- A flexible barrier under a pool robot's hull. When the robot runs backwards, it holds coarse dirt near the rear suction inlet.
- Datum: robot's middle on the pool floor; x across, y to the rear, z up.
- Hull underside at z = 16, 3 mm thick, with three 5 mm holes at x = -70, 0 and 70, y = 51.
- Inlet: 161 mm long, its near edge at y = 75.
- It must give way over tile edges and fittings, in both directions.
- Fitted by hand from below, replaceable.
- Chlorinated water, 5 to 36 °C.
- Quantity: 20,000 a year.

Because the barrier must bend both ways and also hold itself in the hull, I make it as one TPE moulding. The blade is 164 mm long, just more than the inlet, and ends 3 mm above the pool floor: coarse dirt is held, while the blade doesn't drag on a flat floor. It thins from 2.4 mm at the root to about 1.2 mm at the tip, so the bend spreads over its height and doesn't gather at the root.

A 12 mm wide, 2 mm thick foot lies against the hull. Three 5 mm pegs pass through the holes and snap behind the 3 mm floor with 6.4 mm heads; tapered tips lead them in. The material is soft enough for these heads to strip from the mould without slides.

The model, in CadQuery:

```python
"""Scraper. Its origin is the middle peg's hole at the hull's underside, (0, 51, 16) from the brief's datum; the axes point the same ways."""

import cadquery as cq

DRAFT = 1
HULL_WALL = 3
FLOOR_Z = 16
PEG_D, PEG_HEAD_D = 5, 6.4
SCRAPER_L = 168
SCRAPER_PEGS = (-70, 0, 70)


def barbed_peg():
    """Snaps through the hull's floor."""
    return (
        cq.Workplane("XZ")
        .polyline([
            (0, -0.5),
            (PEG_D / 2, -0.5),
            (PEG_D / 2, HULL_WALL),
            (PEG_HEAD_D / 2, HULL_WALL),
            (PEG_HEAD_D / 2, HULL_WALL + 0.6),
            (1.5, HULL_WALL + 4),
            (0, HULL_WALL + 4),
        ])
        .close()
        .revolve(360, (0, 0), (0, 1))
    )


underside = cq.Plane(origin=(0, 0, 0), xDir=(1, 0, 0), normal=(0, 0, -1))

plate = (
    cq.Workplane(underside)
    .placeSketch(cq.Sketch().rect(SCRAPER_L, 12).vertices().fillet(2))
    .extrude(2, taper=DRAFT)
)
blade = (
    cq.Workplane(underside)
    .workplane(offset=2)
    .rect(SCRAPER_L - 4, 2.4)
    .extrude(FLOOR_Z - 3 - 2, taper=3)
)

scraper = plate.union(blade)
for x in SCRAPER_PEGS:
    scraper = scraper.union(barbed_peg().translate((x, 0, 0)))

result = scraper
```
